- Job: hold a geared motor on a machine plate so that its pinion can be slid into mesh with a rack and locked.
- Datum: the motor's axis in its working position, at the flange face. "Away" is away from the rack.
- Motor: 80 mm pilot, 9 mm long; 90 mm square flange, 10 mm thick, with four plain holes for M6 on a 100 mm circle.
- Machine plate: 20 mm thick aluminium. It can have a pocket up to 12 mm deep and 135 mm wide along the rack. M6 threads lie at ±56 mm along the rack and ±20 mm across it.
- Travel: 6 mm away, to clear the teeth, and 1 mm toward the rack.
- The flange face must lie level with the machine plate.
- Load: 2,450 N along the rack, 950 N away from it and 870 N along the motor's axis, at the teeth, 21 mm from that axis.
- 200 a year.

Sliding the motor on its own flange is impossible, since its holes are plain and round. A plate between motor and machine takes the sliding instead. It is 128 x 96 x 10 mm, milled from S235 flat bar with the pilot bored in the same part, and zinc plated.

Four slots run across the rack, 6.6 mm wide with 7 mm between end centres. They are set 2.5 mm off centre, because the travel is 6 mm one way and 1 mm the other. Four M6 at about 9 kN, less 870 N of thrust, grip with 5.3 kN at a friction of 0.15. That is twice the 2.6 kN that the other two loads make together. But the load along the rack acts 21 mm off the motor's axis, and so also twists the plate with 52 N m. The worst placed screw then has to hold 0.82 kN of the 1.3 kN that it can grip, which leaves a margin of 1.6.

The motor's screws enter from below, and the plate must lie flat on its pocket's floor. So their heads sit in counterbores 6.5 mm deep. The 3.5 mm left under each head is sheared at 9,000 / (π × 10 × 3.5) = 82 MPa, which steel carries easily.

A 0.5 mm chamfer leads the pilot into its 80 mm bore.

CAD program (FreeCAD, mm):

```python
"""Reducer plate."""

from math import cos, pi
import FreeCAD as App
import Part
from FreeCAD import Vector

UP = Vector(0, 0, 1)
SIDES = (-1, 1)
CLEAR = {4: 4.5, 5: 5.5, 6: 6.6, 8: 9, 16: 17.5}
COUNTERBORE = {4: 8, 5: 10, 6: 11, 8: 14}
SINK = {4: 4.5, 5: 5.5, 6: 6.5, 8: 8.5}
LEAD_IN = 0.5
MOUNT_L, MOUNT_W, MOUNT_T, MOUNT_R = 128, 96, 10, 8  # the reducer plate
MOUNT_SLOTS = [(a * 56, b * 20) for a in SIDES for b in SIDES]
BACK_OFF = 6
TAKE_UP = 1
REDUCER_PILOT = 80
REDUCER_CIRCLE = 100


def square(circle, z):
    """Four points at 45 degrees on a bolt circle."""
    return [Vector(a * circle / 2 * cos(pi / 4), b * circle / 2 * cos(pi / 4), z) for a in SIDES for b in SIDES]


def drilled(shape, points, way, d, depth):
    return shape.cut([Part.makeCylinder(d / 2, depth, point, way) for point in points])


def counterbored(shape, points, way, thread, through):
    shape = drilled(shape, points, way, CLEAR[thread], through)
    return drilled(shape, points, way, COUNTERBORE[thread], SINK[thread])


def slot(x, y, travel, width):
    """A slot along Y through the plate, centred on x, y."""
    r = width / 2
    low, high = y - travel / 2, y + travel / 2
    a, b = Vector(x + r, low, 0), Vector(x + r, high, 0)
    c, d = Vector(x - r, high, 0), Vector(x - r, low, 0)
    wire = Part.Wire([
        Part.LineSegment(a, b).toShape(),
        Part.Arc(b, Vector(x, high + r, 0), c).toShape(),
        Part.LineSegment(c, d).toShape(),
        Part.Arc(d, Vector(x, low - r, 0), a).toShape(),
    ])
    return Part.Face(wire).extrude(Vector(0, 0, -MOUNT_T))


plate = Part.makeBox(MOUNT_L, MOUNT_W, MOUNT_T, Vector(-MOUNT_L / 2, -MOUNT_W / 2, -MOUNT_T))
plate = plate.makeFillet(MOUNT_R, [e for e in plate.Edges if e.BoundBox.ZLength > MOUNT_T / 2])
plate = plate.cut(Part.makeCylinder(REDUCER_PILOT / 2, MOUNT_T, Vector(0, 0, -MOUNT_T)))  # H7, for the reducer's pilot
plate = plate.cut([slot(x, y - (BACK_OFF - TAKE_UP) / 2, BACK_OFF + TAKE_UP, CLEAR[6]) for x, y in MOUNT_SLOTS])
rim = [
    e for e in plate.Edges
    if isinstance(e.Curve, Part.Circle) and e.Curve.Radius > MOUNT_R + 1 and abs(e.CenterOfMass.z) < 0.001
]
plate = plate.makeChamfer(LEAD_IN, rim)
plate = counterbored(plate, square(REDUCER_CIRCLE, -MOUNT_T), UP, 6, MOUNT_T)

result = plate
Part.show(result)
```
